- Holds a position sensor in a slot of an air cylinder; two on each cylinder, 6,000 a year.
- Slot: 4.3 mm round, centre 2.3 mm below the face, with a 3.1 mm mouth. The case slides in from the end, and nothing may stand above the face.
- Fixing: an M1.6 x 4 grub screw through the case, bearing on the slot's bottom.
- Circuit board: 16 x 2.3 x 0.8 mm, parts 1.27 mm high. It goes in from the mouth side, under clear resin, and its LED must show.
- Tail: at most 19.4 mm behind the board's contact, which sits 7.6 mm from the board's front end.
- Lead: 2.2 mm jacket, leaving along the slot; it will be pulled and bent.
- Oil mist.

A long thin trough with ribs, 6,000 times a year, suits injection moulding. PA6 is tough and stands oil. The screw hole is tapped and the lead's hole drilled afterwards.

The body is 4 mm round and 31 mm long. At nose and tail a flat-topped rib, 2.8 mm wide, sits in the slot's mouth and stops it turning. The nose is chamfered to enter the slot, with the screw 2 mm behind its tip.

The trough is 2.5 mm wide and runs from 4 to 29 mm, shut at both ends to hold the resin. Its floor is 1 mm below centre and its rim 1.25 mm above, so board and parts, 2.07 mm high, end 0.18 mm under the resin's surface.

For the pull, two pairs of ribs stand 1.9 mm apart and squeeze the 2.2 mm jacket. The last 2 mm of the tail fit round the lead, dam the resin and take the bending.

The model, in CadQuery:

```python
"""Sensor case. The lead fills the hole in its tail, which so dams the resin and takes the lead's bending."""

import math
import cadquery as cq

EDGE = 0.3  # broken edges
SENSOR_L, SENSOR_D, SENSOR_RIB, SENSOR_RIB_TOP = 31, 4, 2.8, 2
GRUB_X = 2
GRUB_M = 1.6
TROUGH_X, TROUGH_W, TROUGH_FLOOR, TROUGH_RIM = 4, 2.5, -1, 1.25  # room for board and lead, shut at both ends and filled to its rim
JACKET_X, TAIL_X, TAIL_MOUTH, LEAD_RISE, LEAD_BED = 21, 29, 0.25, -0.2, 0.2
RIB_XS, RIB_W, RIB_GAP = (23.5, 26.5), 0.8, 1.9  # they squeeze the jacket by 0.3
LEAD_D = 2.2


def sensor_trough():
    """The open room between the sensor's nose and its tail: flat under the board, round and ribbed for the lead."""
    jacket = (
        cq.Workplane("YZ", origin=(JACKET_X, 0, LEAD_RISE - LEAD_D / 2 - LEAD_BED + TROUGH_W / 2))
        .circle(TROUGH_W / 2 - 0.01)
        .extrude(TAIL_X - JACKET_X)
    )
    ribs = (
        cq.Workplane("XY")
        .pushPoints([(x, side * (RIB_GAP + TROUGH_W) / 2) for x in RIB_XS for side in (1, -1)])
        .box(RIB_W, TROUGH_W, SENSOR_D)
    )
    return (
        cq.Workplane("XY", origin=(TROUGH_X, 0, TROUGH_FLOOR))
        .box(TAIL_X - TROUGH_X, TROUGH_W, TROUGH_RIM - TROUGH_FLOOR, centered=(False, True, False))
        .union(jacket)
        .cut(ribs)
    )


def sensor_moulding(screw_hole):
    """Along x from its nose; the rib and the trough point up, into the slot's mouth."""
    r, rib = SENSOR_D / 2, SENSOR_RIB / 2
    rib_foot = math.sqrt(r**2 - rib**2)
    side = (
        cq.Workplane("XZ")
        .polyline(
            [
                (0, EDGE - r),  # leads it into the slot
                (EDGE, -r),
                (SENSOR_L, -r),
                (SENSOR_L, r),
                (TAIL_X, r),
                (TAIL_X, TROUGH_RIM),
                (TROUGH_X, TROUGH_RIM),
                (TROUGH_X, r),
                (EDGE, r),
                (0, r - EDGE),
            ]
        )
        .close()
        .extrude(SENSOR_D, both=True)
    )
    screw = cq.Workplane("XY", origin=(GRUB_X, 0, 0)).circle(screw_hole / 2).extrude(SENSOR_D, both=True)
    return (
        cq.Workplane("YZ")
        .moveTo(rib, SENSOR_RIB_TOP)
        .lineTo(rib, rib_foot)
        .threePointArc((0, -r), (-rib, rib_foot))
        .lineTo(-rib, SENSOR_RIB_TOP)
        .close()
        .extrude(SENSOR_L)
        .intersect(side)
        .cut(sensor_trough())
        .cut(screw)
    )


case = (
    sensor_moulding(GRUB_M)
    .copyWorkplane(cq.Workplane("YZ", origin=(SENSOR_L, 0, 0)))
    .pushPoints([(0, LEAD_RISE)])
    .cskHole(LEAD_D, LEAD_D + 2 * TAIL_MOUTH, 90, depth=SENSOR_L - TAIL_X)
)

result = case
```
